The distress antenna of a satellite has a square body with a round extension that carries a disc at its tip. Design the extension. Datum: the body's front end; distances run forward.

- Two bulkheads inside the body hold it, bored 114.6 mm and 6.35 mm thick. Their rear faces are at −115 and −6.35 mm.
- A support ring, bored 114.6 mm and 19 mm thick, is bonded on at 76 to 95 mm. It holds the antenna during launch.
- The tip disc weighs 0.9 kg and seats at 1,515 mm. Its 20 mm spigot is made to suit the extension's bore.
- All joints are bonded.
- Launch: 10 g across. In orbit there is no load, but sunlight on one side.
- Mass at the end of a long boom should be low.
- 2 a year.

A round tube gives the most stiffness for its mass and fits the round bores as it comes. I take drawn 6061-T6 tube of 114.3 mm, which leaves 0.15 mm all round for adhesive, saw it square and paint it outside, but leave it bare under the bulkheads and the support ring, since adhesive on paint holds no better than the paint. Nothing is machined.

The wall is 1.6 mm, so the tube weighs 2.5 kg. The worst section is just ahead of the support ring. At 10 g the 1.42 m beyond it, with the disc at its end, makes about 280 N m there. The tube's section modulus is 16,000 mm³, so the stress is 18 MPa.

Length is 1,635 mm: 1,515 mm ahead of the body and 120 mm inside. The inner end passes the rear bulkhead by 5 mm, so both bulkheads bond over their full thickness, and the pair takes bending as a couple. There are no holes or slots.

The part in CadQuery (millimetres):

```python
"""Forward tube. z = 0 is its inner end, 120 mm behind the body's front end, and z runs forward.
FORWARD_START and FORWARD_END are measured from the body's rear end, 1,220 mm behind its front end."""

import cadquery as cq

TUBE_WALL = 1.6
FORWARD_D = 114.3
FORWARD_START = 1100
FORWARD_END = 2735

result = (
    cq.Workplane("XY")
    .circle(FORWARD_D / 2)
    .circle(FORWARD_D / 2 - TUBE_WALL)
    .extrude(FORWARD_END - FORWARD_START)
)
```
